A mobile robot carries its motor driver above the battery. Two identical supports bridge the pack; design one. Heights are from the top of the base plate, widths from the pack's centre line.

- The pack is 130 mm wide and 78 mm high. It slides out lengthwise with the supports in place.
- The base plate has an M5 thread 80 mm to each side.
- The driver weighs 450 g and is 31 mm high. On each support it has two M4 holes, 27 mm to each side, and its screws go in from above.
- A deck lies 134 mm up.
- Beside the front support a block stands on the base plate on each side, from 84 mm outward. Its near end is 12 mm lengthwise from the centre of the M5 thread.
- Cable bundles up to 8 mm thick run lengthwise past both sides and must be held 50 and 66 mm up.
- Jolts reach 5 g, indoors.
- 400 a year.

The driver's share is 2.2 N, or 11 N in a jolt, so stiffness and assembly settle this part, not strength. At 400 a year I cut and fold it from 2 mm DC01 and zinc plate it: one hat-shaped strip, 22 mm wide, with no welds.

The legs stand 134 mm apart inside, which leaves the pack 2 mm on each side. The underside of the top is 84 mm up. Those 6 mm over the pack are room for nuts and screw ends, so the pack still slides beneath. Nobody can hold a loose nut there, so the two 5.4 mm holes take self-clinching M4 nuts.

The driver's top comes to 117 mm, under the deck at 134. The feet turn outward to 88 mm, where a driver reaches the M5 screws from above. Each leg has two pairs of slots. The bridge between each pair takes a cable tie at the heights asked.

The blocks beside the front support set the strip's width, since the feet reach past 84 mm. A 24 mm strip would have no gap to them: half of it is just the 12 mm there. Half of 22 mm is 11 mm, which leaves 1 mm.

CAD program (FreeCAD, mm):

```python
"""Battery strap. Two of them bridge the pack and carry the servo driver."""

import FreeCAD as App
import Part
from FreeCAD import Vector


def four(x, y):
    """The corners of a pattern that is symmetric both ways."""
    return [(-x, -y), (x, -y), (-x, y), (x, y)]


def pair(x, y):
    return [(-x, y), (x, y)]


SIDES = (-1, 1)
CLEAR = {3: 3.4, 4: 4.5, 5: 5.5, 6: 6.6, 10: 11}  # clearance holes
CLINCH_HOLE = 5.4
PLATE_Z = 35
PLATE_T = 5
PLATE_TOP = PLATE_Z + PLATE_T
SHEET = 2
DRIVER_SCREWS = four(71, 27)
STRAP_Z, STRAP_W, STRAP_X, STRAP_SCREW, STRAP_TIES = 124, 22, 68, 80, (90, 106)  # the width leaves 1 mm to the blocks beside the front feet


def holes(d, spots, depth):
    return [Part.makeCylinder(d / 2, depth, Vector(x, y, 0)) for x, y in spots]


def tie_slots(ties, reach, width=3.6):
    """Two slots that leave a bridge for a cable tie."""
    r = width / 2
    a = 8 / 2 - r
    slots = []
    for y, z in ties:
        for s in SIDES:
            c = Vector(-reach, y, z + s * (width - 0.1))
            outline = Part.Wire([
                Part.LineSegment(c + Vector(0, -a, -r), c + Vector(0, a, -r)).toShape(),
                Part.Arc(c + Vector(0, a, -r), c + Vector(0, a + r, 0), c + Vector(0, a, r)).toShape(),
                Part.LineSegment(c + Vector(0, a, r), c + Vector(0, -a, r)).toShape(),
                Part.Arc(c + Vector(0, -a, r), c + Vector(0, -a - r, 0), c + Vector(0, -a, -r)).toShape(),
            ])
            slots.append(Part.Face(outline).extrude(Vector(2 * reach, 0, 0)))
    return slots


def fillet_bends(shape, radius, corners):
    """Round the edges along y at the given (x, z), on both sides of the middle."""
    edges = [e for e in shape.Edges
             if any((Vector(abs(e.CenterOfMass.x), e.CenterOfMass.y, e.CenterOfMass.z) - Vector(x, 0, z)).Length < 0.01
                    for x, z in corners)]
    return shape.makeFillet(radius, edges)


def hat(half, foot, high, t, width):
    """A bracket that stands on two feet, with an inside radius of t; high is to the underside of its top."""
    inner, outer = half - t / 2, half + t / 2
    right = [(inner, high), (inner, 0), (foot, 0), (foot, t), (outer, t), (outer, high + t)]
    section = right + [(-x, z) for x, z in reversed(right)]
    points = [Vector(x, -width / 2, z) for x, z in section]
    shape = Part.Face(Part.makePolygon(points + points[:1])).extrude(Vector(0, width, 0))
    shape = fillet_bends(shape, t, [(outer, t), (inner, high)])
    return fillet_bends(shape, 2 * t, [(inner, 0), (outer, high + t)])


part = hat(STRAP_X, STRAP_SCREW + 8, STRAP_Z - PLATE_TOP, SHEET, STRAP_W)
cuts = holes(CLEAR[5], pair(STRAP_SCREW, 0), SHEET)
cuts += holes(CLINCH_HOLE, pair(DRIVER_SCREWS[-1][1], 0), STRAP_Z)
cuts += tie_slots([(0, z - PLATE_TOP) for z in STRAP_TIES], STRAP_SCREW)

result = part.cut(cuts)
Part.show(result)
```
